- Job: the middle section of a small servo's housing; it holds the motor and takes away its heat, 4 W lasting.
- Datum: centre of the servo's base, x along the body, z up. The part fills z 4.3 to 24.3.
- Motor: can 17 mm across, axis at x 9.85, from z 3.8 to 21.3.
- Gear deck: 38.8 × 18.8 mm, corners R2, enters from above and rests at z 21.3. Four 3.65 mm spigots at x ±17.5, y ±7.5 reach 2.6 mm lower.
- Bottom cover: a lip of 38.8 × 18.8 mm, 0.7 mm high, enters at z 4.3.
- Four M2 screws pass through on the spigots' axes.
- Potentiometer at x -10.1, 16.6 mm long across the body.
- Rubber strain relief at the -x end, 5.8 mm wide, z 1.75 to 4.85, to be squeezed by 0.3 mm between this part and the cover; its groove is 1.65 mm.
- Space outside: 41 × 21 mm.
- 20,000 a year.

Heat decides the material: 6063 aluminium spreads the motor's 4 W over the whole outside. Everything inside runs straight through, so one extruded section serves, sawn and faced to 20 mm. At 20,000 a year that is over 400 m of profile, enough for a die of its own.

The section is 40.5 × 20.5 mm with 1.6 mm walls, which suit the strain relief's groove. A C-shaped cradle of 17.1 mm wraps about 240 degrees of the can. It is open toward the end wall, where only 0.3 mm remains beside the motor. The 0.05 mm gap over some 570 mm² costs about 13 K at 4 W. An extrusion holds only about ±0.2 mm on such sizes, so the die makes the cradle 16.6 mm, and it is bored to 17.1 mm in the same clamping as the upper rebate.

Corner channels of 3.8 mm take the spigots and let the screws pass. The spigots have only 0.075 mm round them, so a 3.8 mm end mill clears the channels to 3 mm below the deck, in that clamping too.

The ends are then milled. The upper rebate is 3 mm deep, which puts the deck at z 21.3. The lower is 0.9 mm deep, so the 0.7 mm lip never bottoms and the seam closes. Both leave a 0.8 mm rim. A notch 0.4 mm deep squeezes the strain relief.

The part in build123d (millimetres):

```python
"""Middle case."""

from collections import namedtuple
from build123d import *

CASE_L, CASE_W, CASE_R = 40.5, 20.5, 2
LOW_SEAM_Z, HIGH_SEAM_Z = 4.3, 24.3
CASE_WALL = 1.6
CASE_LIP = 0.8
LOW_REBATE = 0.9
HIGH_REBATE = 3
SCREW_PITCH = (35, 15)  # the four case screws
CHANNEL_D = 3.8
CRADLE_D, CRADLE_WALL, CRADLE_END_X, PROFILE_R = 17.1, 1.4, 14.6, 0.4
REBATE_L, REBATE_W = CASE_L - 2 * CASE_LIP, CASE_W - 2 * CASE_LIP
BAY_L, BAY_W = CASE_L - 2 * CASE_WALL, CASE_W - 2 * CASE_WALL
Stage = namedtuple("Stage", "module pinion wheel pinion_shift wheel_shift angle thinner outside")
STAGE_1 = Stage(0.3, 10, 51, 0.4, -0.4, 20, 0.06, 15.66)  # motor pinion and first wheel: their centre distance helps to place the motor
STAGE_4 = Stage(0.6, 9, 27, 0.25, -0.25, 25, 0.04, 16.9)  # last pinion and output wheel: likewise
OUTPUT_X = -10.1
CENTRE_X = OUTPUT_X + STAGE_4.module * (STAGE_4.pinion + STAGE_4.wheel) / 2
MOTOR_X = CENTRE_X + STAGE_1.module * (STAGE_1.pinion + STAGE_1.wheel) / 2
LEAD_Z = 3.3
SNOUT_SQUEEZE = 0.3
SNOUT_W = 5.8
SNOUT_H = 3.1
LEAD_NOTCH_H = SNOUT_H - SNOUT_SQUEEZE
CORNERS = [(i * SCREW_PITCH[0] / 2, j * SCREW_PITCH[1] / 2) for i in (-1, 1) for j in (-1, 1)]


def up(z):
    return Plane.XY.offset(z)


def down(z):
    return Plane((0, 0, z), x_dir=(1, 0, 0), z_dir=(0, 0, -1))


def case_profile(cradle_d):
    """A length of the extrusion: electronics bay, motor cradle and four screw channels."""
    with BuildPart() as profile:
        with BuildSketch(up(LOW_SEAM_Z)):
            RectangleRounded(CASE_L, CASE_W, CASE_R)
            Rectangle(BAY_L, BAY_W, mode=Mode.SUBTRACT)
            with Locations((MOTOR_X, 0)):
                Circle(CRADLE_D / 2 + CRADLE_WALL)
                Rectangle(CRADLE_END_X - MOTOR_X, BAY_W, align=(Align.MIN, Align.CENTER))
                Circle(cradle_d / 2, mode=Mode.SUBTRACT)
            with Locations((CRADLE_END_X, 0)):
                Rectangle(BAY_L / 2 - CRADLE_END_X, BAY_W, align=(Align.MIN, Align.CENTER), mode=Mode.SUBTRACT)
            with Locations(CORNERS):
                Circle(CHANNEL_D / 2, mode=Mode.SUBTRACT)
        extrude(amount=HIGH_SEAM_Z - LOW_SEAM_Z)
        corners = profile.edges().filter_by(Axis.Z).filter_by(lambda e: 1 < abs(e.center().Y) < BAY_W / 2 + 0.01 and abs(e.center().X) < BAY_L / 2 + 0.01)
        fillet(corners, PROFILE_R)
    return profile.part


with BuildPart() as case:
    add(case_profile(CRADLE_D))
    for plane, depth in ((up(LOW_SEAM_Z), LOW_REBATE), (down(HIGH_SEAM_Z), HIGH_REBATE)):
        with BuildSketch(plane):
            RectangleRounded(REBATE_L, REBATE_W, CASE_R)
        extrude(amount=depth, mode=Mode.SUBTRACT)
    with Locations((-CASE_L / 2, 0, LEAD_Z)):  # notch for the strain relief
        Box(2 * CASE_WALL + 1, SNOUT_W, LEAD_NOTCH_H, mode=Mode.SUBTRACT)

result = case.part
```
